The valve and electronics box of an underwater robot opens at the top for service. Design its cover; the datum is the centre of the opening.

- The box ends in a flat rim, 580 × 460 mm outside with 45 mm corner radii, 36 mm wide.
- The rim has 40 blind M8 holes: ten evenly spaced on each long side at y = ±210, from x = −235 to 235; ten on each short side at x = ±270, from y = −180 to 180.
- A 2 mm flat gasket lies on the rim.
- Valves stand 16 mm below the cover's underside.
- Outside pressure at 10 m depth is 1 bar. Inside, a relief valve opens at 0.3 bar.
- Lifting slings lie on top, and hands reach over the edge.
- 40 a year.

Water pressure sets the thickness. The opening inside the rim is 508 × 388 mm. Taken as a plate free to turn at its edges, a 7.94 mm sheet sees about 0.42 × 0.1 × 388² / 7.94² = 100 MPa and sags about 1.5 mm. S355 carries that easily, and the valves are 16 mm away.

A flat plate needs no forming, so I laser-cut the outline and all 40 holes at once. A pressed dome could be thinner, but forty covers a year don't pay for a die.

The outline matches the rim, 580 × 460 mm with 45 mm corners, so no ledge catches weed. The holes are 9 mm for M8, which lets the cover find all 40 threads. The screws stand 40 to 52 mm apart, and the thick plate spreads their force over the gasket between them. The laser leaves the cover's edges square and sharp, where hands and webbing touch them. So the outline gets a 0.3 mm chamfer, top and bottom, before the cover is painted.

The part in build123d (millimetres):

```python
"""Lid."""

import math
from build123d import *

T8 = 7.94
CLEAR = {3: 3.4, 5: 5.5, 6: 6.6, 8: 9, 10: 11, 12: 13.5}
EDGE_BREAK = 0.3  # on cut edges that lie open to the hand
SIDES = (1, -1)  # left, right
BODY_W, BODY_FRONT, BODY_REAR, BODY_R = 580, 50, 510, 45
BODY_L = BODY_REAR - BODY_FRONT
LID_INSET, LID_SCREWS_X, LID_SCREWS_Y = 20, 10, 10


def polar(r, degrees, about=(0, 0)):
    return (about[0] + r * math.cos(math.radians(degrees)), about[1] + r * math.sin(math.radians(degrees)))


def heading(a, b):
    return math.degrees(math.atan2(b[1] - a[1], b[0] - a[0]))


def beside(a, b, along, left=0):
    """The point so far along the line from a to b, and so far to its left."""
    return polar(left, heading(a, b) + 90, polar(along, heading(a, b), a))


def closed_face(stops):
    """A face whose edge runs from stop to stop; a stop is a point, or the three points of an arc."""
    edges = []
    for here, there in zip(stops, stops[1:] + stops[:1]):
        if len(here) == 3:
            edges.append(Edge.make_three_point_arc(*here))
        if math.dist(here[-1], there[0]) > 1e-6:
            edges.append(Edge.make_line(here[-1], there[0]))
    face = Face(Wire(edges))
    return face if face.normal_at().Z > 0 else -face


def outline(corners):
    """A face through corners (x, y), or (x, y, radius) where they are round."""
    stops = []
    for before, corner, after in zip(corners[-1:] + corners, corners, corners[1:] + corners[:1]):
        p, radius = corner[:2], corner[2] if len(corner) > 2 else 0
        turn = (heading(p, after) - heading(before, p) + 180) % 360 - 180
        back, side = radius * math.tan(math.radians(abs(turn) / 2)), math.copysign(radius, turn)
        start = beside(p, before, back)
        centre = polar(side, heading(before, p) + 90, start)
        stops.append((start, beside(centre, p, radius), beside(p, after, back)) if radius else (p,))
    return closed_face(stops)


def body_plan(inset=0):
    x, y = BODY_W / 2 - inset, BODY_L / 2 - inset
    return outline([(*p, BODY_R - inset) for p in ((-x, -y), (x, -y), (x, y), (-x, y))])


def lid_screws():
    x, y, corner = BODY_W / 2 - LID_INSET, BODY_L / 2 - LID_INSET, BODY_R - LID_INSET
    spread = lambda end, count: [-end + 2 * end * k / (count - 1) for k in range(count)]
    return [(u, s * y) for s in SIDES for u in spread(x - corner - 10, LID_SCREWS_X)] + [(s * x, v) for s in SIDES for v in spread(y - corner - 5, LID_SCREWS_Y)]


with BuildPart() as lid:
    extrude(body_plan(), T8)
    chamfer(lid.edges().group_by(Axis.Z)[0] + lid.edges().group_by(Axis.Z)[-1], EDGE_BREAK)  # the outline, top and bottom
    with Locations(*lid_screws()):
        Hole(CLEAR[8] / 2)

result = lid.part
```
